Six MOSFETs of a potted motor controller need a path for their heat into the case floor, and their board needs a support. Take the floor as z = 0 and the case's middle as x = 0, y = 0. The room is 38 mm wide and 96 mm long.

The board's underside lies at z = 7.2, with M2.5 clearance holes at x = −28 and 12.5, y ±14.5. The MOSFETs hang 1 mm below it, between x = −22 and −7. They lose 7.3 W at 45 A, plus switching losses, and press on an insulating pad that is 1.5 mm thick when free and should be squeezed by a fifth.

Three 2 mm phase wires drop through the board at x = −28, y = 0 and ±9, and bend forward at z = 3.3. Solder joints stick out below at x = 11 to 20, within y ±8.

The floor, 2.5 mm thick, has 10 mm holes at x = 0 and 35. Mounting bolts, M6, may rise through them to z = 3. Resin is poured in later and must not leak out there. We build 500 a year.

The squeezed pad is 1.2 mm thick and the MOSFETs reach down to z = 6.2, so the plate's top must be at z = 5. That leaves a solid 5 mm of 6061 to spread the heat. Four posts, 2.2 mm high, carry the board at 7.2 and set the squeeze without any adjustment.

The flat underside, 73 x 34.5 mm, is for bonding to the floor with heat-conducting epoxy. Two bosses, 9.9 mm across and 2 mm long, drop into the floor's holes. They place the piece and, with the epoxy, close the holes against resin. Blind 6.6 mm bores in them end at z = 3.5, so a bolt at its highest has 0.5 mm left, with 1.5 mm of metal above.

A notch 22 mm wide at the front keeps the outer phase wires 1 mm from metal at the sides. A pocket 2 mm deep gives the solder joints 4.2 mm under the board. All of this is open to a cutter from above or below, so I mill it from flat bar.

The part in OpenSCAD (millimetres):

```openscad
// Heat sink. Carries the board on four posts, and is bonded on the case's floor, which is z = 0.

$fn = 96;

EPS = 0.01;
LEAD_IN = 0.5;
PITCH = 0.45; // M2.5
DRILL_POINT = 118;
MOUNT_PITCH = 35;
FET_T = 1;
PAD_T = 1.5;
PAD_SQUEEZE = 0.3;

// the heat sink
SINK_FROM = -31;
SINK_TO = 42;
SINK_W = 34.5;
SINK_T = 5;
SINK_R = 2;

// room for the phase leads
SINK_NOTCH_X = -23.5;
SINK_NOTCH_W = 22;
SINK_INNER_R = 3.5;

// room for the main cable's solder joints
TAILS_X = 16;
TAILS_L = 11.5;
TAILS_W = 18;
TAILS_DEPTH = 2;

POST_D = 5;
POST_H = PAD_T - PAD_SQUEEZE + FET_T;
POST_THREAD = 4.2;
POSTS = [for (x = [-28, 12.5], s = [-1, 1]) [x, s * 14.5]];

// two bosses place the heat sink in the case's floor
BOSS_HOLE_D = 10;
BOSS_PLAY = 0.1;
BOSS_L = 2;

// blind holes in them take the ends of the craft's bolts
RUNOUT_D = 6.6;
RUNOUT_CAP = 1.5;

BOSSES = [[0, 0], [MOUNT_PITCH, 0]];
boss = (BOSS_HOLE_D - BOSS_PLAY) / 2;

// How deep the full diameter of a blind thread's core hole goes.
function drilled_depth(thread) = thread + 2.5 * PITCH;

// A drilled hole from z = 0 downward, with the drill's point.
module blind_hole(d, depth) {
    rotate_extrude()
        polygon([
            [0, EPS],
            [0, -depth - d / 2 / tan(DRILL_POINT / 2)],
            [d / 2, -depth],
            [d / 2, EPS]
        ]);
}

// A tapped hole from z = 0 downward, with the core hole that runs on under it.
module blind_thread(d, thread) {
    blind_hole(d - PITCH, drilled_depth(thread));
    translate([0, 0, -thread])
        cylinder(d = d, h = thread + EPS);
}

module rounded_rectangle(length, width, r) {
    offset(r = r)
        square([length - 2 * r, width - 2 * r], center = true);
}

module sink_outline() {
    difference() {
        translate([(SINK_FROM + SINK_TO) / 2, 0])
            rounded_rectangle(SINK_TO - SINK_FROM, SINK_W, SINK_R);
        translate([SINK_NOTCH_X - SINK_W / 2, 0])
            rounded_rectangle(SINK_W, SINK_NOTCH_W, SINK_INNER_R);
    }
}

module tails_outline() {
    translate([TAILS_X, 0])
        rounded_rectangle(TAILS_L, TAILS_W, SINK_INNER_R);
}

// A boss from z = 0 downward, with a chamfer at its end.
module boss_body() {
    translate([0, 0, -BOSS_L])
        cylinder(r1 = boss - LEAD_IN, r2 = boss, h = LEAD_IN);
    translate([0, 0, -BOSS_L + LEAD_IN])
        cylinder(r = boss, h = BOSS_L - LEAD_IN + EPS);
}

difference() {
    union() {
        linear_extrude(SINK_T)
            sink_outline();
        for (p = POSTS)
            translate([p[0], p[1], SINK_T - EPS])
                cylinder(d = POST_D, h = POST_H + EPS);
        for (p = BOSSES)
            translate(p)
                boss_body();
    }

    translate([0, 0, SINK_T - TAILS_DEPTH])
        linear_extrude(TAILS_DEPTH + EPS)
            tails_outline();

    for (p = POSTS)
        translate([p[0], p[1], SINK_T + POST_H])
            blind_thread(2.5, POST_THREAD);

    for (p = BOSSES)
        translate([p[0], p[1], -BOSS_L - EPS])
            cylinder(d = RUNOUT_D, h = BOSS_L + SINK_T - RUNOUT_CAP + EPS);
}
```
